When a walker lifts the foot, the spring in the prosthesis's shank pushes its sliding tube back out. A shoulder screw ends that travel, and this part goes between the screw's head and the fixed face that it meets, to quieten the stop.

- Screw: 6 mm shoulder, 10 mm head.
- Fixed face: flat, with a 6.6 mm hole for the shoulder, at the end of an 11 mm bore.
- Up to 4 mm of thickness is available; the fixed face is placed to suit.
- At rest the spring holds the part squeezed with 280 N; each step unloads it and lets it land again.
- It must stay against the head while the screw moves away from the face.
- Grease is present. 200 a year.

It must be soft, resist grease and take a steady squeeze, so it is a polyurethane ring. I turn it from rod, since a plain ring at 200 a year doesn't earn a mould.

The outside is 10 mm, the same as the screw's head. That supports the whole ring and leaves 0.5 mm all round in the 11 mm bore, where the rubber can bulge. The hole is 5.8 mm, so the ring is stretched onto the 6 mm shoulder and travels with the head.

The fixed face bears on it between its own 6.6 mm hole and the ring's chamfer, 9.4 mm across: 280 N / 35 mm² = 8 MPa. That is a steady pressure for urethane, so the ring's lasting set has to be tested. The thickness is 3 mm, within the 4 available. Small chamfers on the outer edges help it into the bore.

The part in CadQuery (millimetres):

```python
"""Rebound pad."""

import cadquery as cq

REBOUND_D = 6
REBOUND_HEAD_D = 10
REBOUND_PAD_T = 3


def ring(outer, inner, length, edge=0.3):
    return (
        cq.Workplane("XY")
        .circle(outer / 2)
        .extrude(length)
        .faces("<Z or >Z")
        .edges()
        .chamfer(edge)
        .cut(cq.Workplane("XY").circle(inner / 2).extrude(length))
    )


result = ring(REBOUND_HEAD_D, REBOUND_D - 0.2, REBOUND_PAD_T)
```
